A hydraulic cylinder turns each wheel carrier of a heavy container vehicle through this lever, 480 a year.

Datum: the steering axis, with x toward the cylinder's eye and y toward the wheel.

- The lever lies on a flat, ground seat on the carrier. A kingpin shank of 99.97 passes through it on the axis, and the kingpin's head, 176 across, clamps it from above with four M20 bolts on a 138 circle, at 45° to the axes.
- Two hardened pins, 25 m6, stand 38 out of the seat at x = ±30, y = 100. They are to take the torque.
- The cylinder's spherical bush, 68 outside and 40 wide, is pressed in at x = 280, y = 0.
- The cylinder pulls with 97 kN along y. A blocked wheel means the full 27 kNm.
- Wet, salty and full of grit.

The lever is 40 thick, the width of the spherical bush, and that also covers the pins' 38. It is plasma-cut from S355 plate, then bored, drilled and reamed.

The pins sit 104 from the axis, so 27 kNm loads each with 27,000 / (2 x 104) = 129 kN. Over 25 x 38 that is a mean of 136 MPa on the plate. They stand in a lobe of their own beside the kingpin, which leaves the ring round the 100 bore whole.

From the lobe the outline tapers straight to an eye of 52 radius, with 18 of metal round the bush. At 180 from the eye the lever is about 192 wide, and 97 kN bends it by 71 MPa.

Both pins fit tightly in both pieces, so their spacing matters more than their size. The holes are H7 and jig-reamed to a position of 0.015. Small holes screw the plate down for boring.

The model, in build123d:

```python
"""Steering arm."""

import functools
import math
import re
from build123d import *

JIG_D = 6.6  # holes by which a plate is screwed down for boring
KINGPIN_SHANK = 100
KINGPIN_PCD = 138
EAR_R = 88
EAR_W = 148
LEVER = 280
LEVER_T = 40
PIVOT_D = 68
PIVOT_R = 52
ARM_DOWEL = 25
ARM_DOWEL_X = 30
ARM_DOWEL_Y = 100
LEVER_LOBE = 35
LEVER_HEEL = 25
S355 = "structural steel S355"
BLACK = "#1d1f24 paint"
CLEAR = {3: 3.4, 4: 4.5, 5: 5.5, 6: 6.6, 8: 9, 10: 11, 12: 13.5, 16: 17.5, 20: 22, 24: 26, 30: 31}
PIECES = {}


def listed(entry):
    """Enters the piece that a make_ function builds in the parts list."""
    def enter(make):
        name = re.sub(r"\bm(?=\d)", "M", make.__name__[5:].replace("_", " ").capitalize())
        PIECES[name] = entry if "bought" in entry else {"folder": make.__name__[5:], **entry}
        return functools.cache(make)
    return enter


def made(material, finish, **more):
    return listed({"material": material, "finish": finish, **more})


CUT = Mode.SUBTRACT


def spot(axis, point, level):
    u, v = point[:2]
    return {"X": (level, u, v), "Y": (u, level, v), "Z": (u, v, level)}[axis[-1]]


def toward(way):
    return Vector(spot(way, (0, 0), -1 if way[0] == "-" else 1)) if isinstance(way, str) else Vector(way).normalized()


def sketch_plane(axis, level):
    return {"X": Plane.YZ.offset(level), "Y": Plane.XZ.offset(-level), "Z": Plane.XY.offset(level)}[axis]


def polar(r, angle, centre=(0, 0)):
    return centre[0] + r * math.cos(math.radians(angle)), centre[1] + r * math.sin(math.radians(angle))


def circle_of(count, pcd, start=None, centre=(0, 0)):
    return [polar(pcd / 2, (180 / count if start is None else start) + 360 * k / count, centre) for k in range(count)]


def grid(us, vs):
    return [(u, v) for u in us for v in vs]


def both(*values):
    return [s * v for v in values for s in (-1, 1)]


def closed(runs):
    """A face from runs of one point (a corner) or three (an arc), joined by straight lines."""
    edges = []
    for run, after in zip(runs, [*runs[1:], runs[0]]):
        if len(run) == 3:
            edges.append(Edge.make_three_point_arc(*run))
        if (Vector(run[-1]) - Vector(after[0])).length > 1e-6:
            edges.append(Edge.make_line(run[-1], after[0]))
    face = Face(Wire(edges))
    return face if face.normal_at().Z > 0 else -face


def outline(points):
    """A face through corners (u, v) or (u, v, radius)."""
    if isinstance(points, Face):
        return points
    runs = []
    for k, point in enumerate(points):
        here, r = Vector(point[:2]), point[2] if len(point) > 2 else 0
        back, on = ((Vector(p[:2]) - here).normalized() for p in (points[k - 1], points[(k + 1) % len(points)]))
        half = math.radians(back.get_angle(on)) / 2
        runs.append([here + back * (r / math.tan(half)), here + (back + on).normalized() * (r / math.sin(half) - r), here + on * (r / math.tan(half))] if r else [here])
    return closed(runs)


def belt(*circles):
    """A face drawn taut, anticlockwise, round circles (u, v, radius)."""
    normals = [math.degrees(math.atan2(b[1] - a[1], b[0] - a[0]) - math.acos((a[2] - b[2]) / math.dist(a[:2], b[:2]))) for a, b in zip(circles, [*circles[1:], circles[0]])]
    turns = [(normals[k - 1], (normals[k] - normals[k - 1]) % 360) for k in range(len(circles))]
    return closed([[polar(c[2], start + turn * f, c) for f in ((0, 0.5, 1) if c[2] else (0,))] for c, (start, turn) in zip(circles, turns)])


def prism(axis, points, start, end, mode=Mode.ADD):
    with BuildSketch(sketch_plane(axis, start)) as section:
        add(outline(points))
    extrude(section.sketch, amount=end - start, dir=toward(axis), mode=mode)


def pegs(axis, points, d, start, end, mode=Mode.ADD):
    with BuildSketch(sketch_plane(axis, start)) as section:
        with Locations(*points):
            Circle(d / 2)
    extrude(section.sketch, amount=end - start, dir=toward(axis), mode=mode)


def holes(axis, points, d, start, end):
    pegs(axis, points, d, start, end, CUT)


def turned(profile, axis="Z", centre=(0, 0), mode=Mode.ADD):
    """A profile of (radius, level) revolved about an axis through centre."""
    along = toward(axis)
    out = Vector(0, 1, 0) if axis[-1] == "X" else Vector(1, 0, 0)
    with BuildSketch(Plane(spot(axis, centre, 0), x_dir=out, z_dir=out.cross(along))) as section:
        add(outline(profile))
    revolve(section.sketch, Axis(spot(axis, centre, 0), along), mode=mode)


def lead_in(axis, points, d, *faces, c=1):
    """Chamfers at the mouths of a bore: faces are its lower and its upper end, or None."""
    for level, way in zip(faces, (1, -1)):
        for point in points if level is not None else ():
            turned([(0, level), (d / 2 + c, level), (d / 2, level + way * c), (0, level + way * c)], axis, point, CUT)


CENTRE = [(0, 0)]
KINGPIN_SCREWS = circle_of(4, KINGPIN_PCD)
ARM_DOWELS = grid(both(ARM_DOWEL_X), [ARM_DOWEL_Y])


def lever(eye, r, bore, toe=0):
    """A lever on a knuckle's ear. It is centred on the kingpin's shank, and two dowels in a lobe over the ear's root take its torque,
    so that the ring round the bore is whole: a blocked wheel's 27 kN m shear each dowel by 265 MPa, and the lever bears 315 at the edges of its holes."""
    along, corner = eye[0] - 85, EAR_W / 2 - LEVER_LOBE
    with BuildPart() as arm:
        prism("Z", belt((*eye, r), (corner, ARM_DOWEL_Y, LEVER_LOBE), (-corner, ARM_DOWEL_Y, LEVER_LOBE), (-LEVER_HEEL, 0, EAR_R), (toe, 0, EAR_R)), *both(LEVER_T / 2))
        holes("Z", KINGPIN_SCREWS, CLEAR[20], *both(LEVER_T))
        holes("Z", ARM_DOWELS, ARM_DOWEL, *both(LEVER_T))
        holes("Z", [(-EAR_R - 10, 0), *grid([along], [round(eye[1] * along / eye[0]) + v for v in both(25)])], JIG_D, *both(LEVER_T))
        for points, d in ((CENTRE, KINGPIN_SHANK), ([eye], bore)):
            holes("Z", points, d, *both(LEVER_T))
            lead_in("Z", points, d, *both(LEVER_T / 2))
    return arm.part


@made(S355, BLACK)
def make_steering_arm():  # on the upper ear, for a cylinder
    return lever((LEVER, 0), PIVOT_R, PIVOT_D)


result = make_steering_arm()
```
